- Covers the electronics of a robot's last joint, and carries its status light and pause button.
- Datum: where the housing's slanted rim crosses the axis. The rim tilts 12° and is highest at 0°.
- Housing: 82 mm across, with M2.5 threads at radius 35, at 60°, 180° and 300°.
- The foam gasket between them must close to 1 mm.
- Plugs below reach 17.5 mm above the datum, and 18.2 mm when their board stands on its thickest shims.
- Light ring: opal plastic, 54 mm bore, 4 mm high, out to the cap's edge, with a 5 mm hole over each screw.
- LED board: ring 53 to 61.6 mm across, 0.8 mm thick. Six 2 mm square LEDs on a 58 mm circle, the first at 30°, shine up into the light ring.
- Pause button: 26 mm across, self-adhesive, with two thin wires.
- Splashes, knocks, hand contact.
- Quantity: 500 a year.

The light sets the height. The LED board hangs under the cap's step and must clear the plugs, so the step's underside is 19.2 mm above the datum. The board's lower face then has 0.9 mm to spare, and still 0.2 mm when the plugs' board stands on its thickest shims.

The cap is moulded in polycarbonate, which stands knocks, and painted. Paint would block the light, so the LEDs shine through six 3.2 mm holes into the separate light ring. That ring is bonded on the step, round a raised centre nearly 54 mm across that locates it. The button sticks on top of the centre, over a 3 mm hole for its wires.

Walls are 2 mm at the sides and 1.8 mm under the ring and button, with 1° of draft. Three bosses take the screws, whose heads seat 2.5 mm below the step. A 1 mm pad beside each screw stands on the housing and limits the gasket's squeeze.

The model, in CadQuery:

```python
"""Lamp cap. Z = 0 is the joint's output face, 96.5 below the brief's datum; 0° is toward +X."""

import math
import cadquery as cq

CLEARANCE = {2: 2.4, 2.5: 2.9, 3: 3.4, 4: 4.5, 5: 5.5, 6: 6.6, 8: 9, 10: 11}
HEAD = {2.5: 4.5, 3: 5.5, 4: 7, 5: 8.5, 6: 10, 8: 13, 10: 16}  # ISO 4762
CAP_DRAFT = 1
GASKET_GAP = 1  # as squeezed, when the cap stands on its three stops

# outside
barrel_r = 41
length = 120  # to the top of the plain cap
seam_z = 96.5  # where the slanted seam of the cap crosses the axis
slant = 12
# cap
cap_wall = 2
dish_h = 1
cap_screw = 2.5
cap_screw_r = 35
cap_screw_angle = 180
cap_sink = 5  # the heads seat this far under the top
lug_r = 3.5

LAMP_TOP = length + 1.5  # higher than the plain caps, so that the LED ring clears the plugs
LAMP_H, LAMP_R = 4, 27  # light ring: height and inner radius
LAMP_WALL = 1.8
LED_R = 29
LED_HOLE = 3.2
LEDS = 6
PAUSE_HOLE = 3
PAUSE_HOLE_X = 8


def tan(degrees):
    return math.tan(math.radians(degrees))


def cap_radius(z):
    return barrel_r - (z - seam_z) * tan(CAP_DRAFT)


def frustum(low_r, low, top_r, top):
    """A drafted round piece on the axis."""
    return (
        cq.Workplane("XZ")
        .polyline([(0, low), (low_r, low), (top_r, top), (0, top)])
        .close()
        .revolve(360, (0, 0, 0), (0, 1, 0))
    )


cap_low = seam_z - barrel_r * tan(slant) - 4
deck, step = LAMP_TOP - dish_h, LAMP_TOP - LAMP_H

# The cap as a solid, running past the seam, with a step for the light ring
crown = frustum(LAMP_R - 0.1, step, LAMP_R - 0.2, deck).faces(">Z").edges().fillet(0.6)
outside = frustum(cap_radius(cap_low), cap_low, cap_radius(step), step).union(crown)

# The room in the cap, less its three screw bosses
low, top = cap_low - 1, step - LAMP_WALL
dome = (
    frustum(LAMP_R - cap_wall, top, LAMP_R - cap_wall - 0.1, deck - LAMP_WALL)
    .faces(">Z")
    .edges()
    .fillet(0.6)
)
bosses = (
    cq.Workplane("XY", origin=(0, 0, length))
    .workplane(invert=True)
    .polarArray(cap_screw_r + lug_r, cap_screw_angle, 360, 3)
    .slot2D(4 * lug_r + 0.6, 2 * lug_r + 0.6)
    .extrude(length - low + 1, taper=0.8 * CAP_DRAFT)
)
inside = (
    frustum(cap_radius(low) - cap_wall, low, cap_radius(top) - cap_wall, top)
    .faces(">Z")
    .edges()
    .fillet(1)
    .union(dome)
    .cut(bosses)
)

# The screw holes with their recesses, and the lamp cap's windows
cap_seat = length - cap_sink  # where the heads of the cap's screws bear
hole, recess = CLEARANCE[cap_screw] / 2, HEAD[cap_screw] / 2 + 0.25
pin = frustum(hole + (cap_seat - cap_low) * tan(0.6 * CAP_DRAFT), cap_low, hole, cap_seat).union(
    frustum(recess, cap_seat, recess + 0.1, LAMP_TOP + 1)
)
screw_holes = (
    cq.Workplane("XY")
    .polarArray(cap_screw_r, cap_screw_angle, 360, 3)
    .eachpoint(pin.val())
)
led_holes = (
    cq.Workplane("XY", origin=(0, 0, step - LAMP_WALL))
    .polarArray(LED_R, 180 / LEDS, 360, LEDS)
    .circle(LED_HOLE / 2)
    .extrude(LAMP_H)
)
pause_hole = (
    cq.Workplane("XY", origin=(PAUSE_HOLE_X, 0, deck - LAMP_WALL))
    .circle(PAUSE_HOLE / 2)
    .extrude(LAMP_H)
)

# The slanted face between housing and cap
seam = cq.Workplane("XY", origin=(0, 0, seam_z)).transformed(rotate=(0, -slant, 0))
above_gasket = (
    seam.workplane(offset=GASKET_GAP).rect(3 * barrel_r, 3 * barrel_r).extrude(2 * barrel_r)
)

# A pad on the rim beside each screw stands on the housing and sets the gasket's squeeze
notch_radius = hole + 0.35  # the gasket passes inside each screw, so that the screw's hole lies outside the seal
start = cap_screw_r + notch_radius + 0.2
pad_l = barrel_r - 0.4 - start
stops = (
    cq.Workplane("XY", origin=(0, 0, cap_low))
    .polarArray(start + pad_l / 2, cap_screw_angle, 360, 3)
    .rect(pad_l, 2 * notch_radius - 0.4)
    .extrude(length - cap_low)
    .edges("|Z")
    .fillet(0.5)
    .intersect(seam.rect(3 * barrel_r, 3 * barrel_r).extrude(GASKET_GAP + 1))
)

result = (
    outside.cut(inside)
    .cut(screw_holes)
    .cut(led_holes)
    .cut(pause_hole)
    .intersect(above_gasket)
    .union(stops)
)
```
